To part its knives, a foil slitter shifts the upper knife shaft 2 mm outward, with its front bearings, through a 60 bore, 27 long; 40 sliding holders are needed a year. Measured outward from the bearings' inner face, two 7005 (25 x 47 x 12) reach to 24, where an M50 x 1 ring nut, 8 long, clamps them; a gear stands at 33, and the shaft is 31 thick inward, where a nut stands 5 away. A 6 mm crank pin enters from the side at 9, to radius 26.5, and shifts the part; the 5.6 mm point of a depth screw stands above at 11, 29.7 from the axis, and must let the bearings rise 0.2 with the knives shut but 3.3 once shifted, at a push of 1 kN; the knives load it with 500 N upward and 220 N endways, amid conductive dust.

One groove round the outside does two jobs. It is 6.05 wide, so the crank pin moves the part almost without play. With the knives shut it lies 2 short of the depth screw, whose point meets the land beside it after 0.2 of lift. Once shifted, it lies under the point: its floor, 52.4 in diameter, gives 29.7 - 26.2 = 3.5 for the 3.3 of lift, and the point then bars the way back.

The part is turned from C45 and blackened, 59.97 outside to slide in the 60 bore. The lands are hardened, and only 59 in diameter, so a dent from the point stays below the sliding face.

The 47 seat ends 0.5 short of the bearings' outer face, so the ring nut clamps the bearings and not the seat's edge. A lip with a bore of 32 leaves 0.5 round the shaft against dust. The thinnest wall, under the groove, is (52.4 - 47) / 2 = 2.7.

CAD program (OpenSCAD, mm):

```openscad
// Front cartridge.

$fn = 96;

BEARING_7005 = [25, 47, 12];  // ISO 15
RUN = 0.05;
DOWEL = 6;
HOUSING_T = 30;
HOUSING_YS = [-330, 15];
CASSETTE_FRONT = HOUSING_YS[0] - HOUSING_T / 2;
BLOCK_RECESS = 40;
GAP_SEAL = 32;
CARTRIDGE_D = 60;
CARTRIDGE_GROOVE = 52.4;
CARTRIDGE_FIT = CARTRIDGE_D - 0.03;
CARTRIDGE_LAND = [59, 2.5];  // the hardened lands beside the groove lie under the sliding face
RING_THREAD = [50, 1];
RING_NUT_L = 8;
RING_RELIEF = [50.4, 2];
RING_PROUD = 0.5;
THROW = 2;
GEAR_L = 27;
GEAR_Y = CASSETTE_FRONT + 2 - GEAR_L;
FIXED_Y = GEAR_Y + GEAR_L + 2 * BEARING_7005[2];
EDGE = 0.2;

function toward(a, b, size) = a + size * (b - a) / norm(b - a);

// Turned about z from a closed half section. Corners are [diameter, z, chamfer].
module turned(corners) {
    n = len(corners);
    p = [for (c = corners) [c[0] / 2, c[1]]];
    rotate_extrude()
        polygon([
            for (i = [0 : n - 1])
                let (size = corners[i][2])
                each size > 0
                    ? [toward(p[i], p[(i + n - 1) % n], size), toward(p[i], p[(i + 1) % n], size)]
                    : [p[i]]
        ]);
}

// z runs outward from the knives, and the bearings' inner face is at z = 319. Only with the knives thrown off does the groove lie under the depth screw's point and let the bearings rise; the point then bars the way back.
module cartridge(lip, shoulder, face, groove) {
    land_d = CARTRIDGE_LAND[0];
    land_l = CARTRIDGE_LAND[1];
    near = groove - (DOWEL + RUN) / 2;
    far = groove + (DOWEL + RUN) / 2;
    seat = BEARING_7005[1];
    seat_end = face - RING_PROUD;
    relief_d = RING_RELIEF[0];
    relief_end = face + RING_RELIEF[1];
    end = face + RING_NUT_L;

    turned([
        // outside, with the groove between its lands
        [CARTRIDGE_FIT, lip, EDGE],
        [CARTRIDGE_FIT, near - land_l, 0],
        [land_d, near - land_l, 0],
        [land_d, near, EDGE],
        [CARTRIDGE_GROOVE, near, 0],
        [CARTRIDGE_GROOVE, far, 0],
        [land_d, far, EDGE],
        [land_d, far + land_l, 0],
        [CARTRIDGE_FIT, far + land_l, 0],
        [CARTRIDGE_FIT, end, EDGE],
        // ring thread and its relief
        [RING_THREAD[0], end, EDGE],
        [RING_THREAD[0], relief_end, 0],
        [relief_d, relief_end, 0],
        [relief_d, seat_end, 0],
        // bearing seat
        [seat, seat_end, 0.4],
        [seat, shoulder, 0],
        // recess and gap seal
        [BLOCK_RECESS, shoulder, EDGE],
        [BLOCK_RECESS, shoulder - 1, 0],
        [GAP_SEAL, shoulder - 1, EDGE],
        [GAP_SEAL, lip, EDGE]
    ]);
}

face = 2 * BEARING_7005[2] - FIXED_Y;

cartridge(-CASSETTE_FRONT - HOUSING_T, -FIXED_Y, face, -HOUSING_YS[0] - THROW);
```
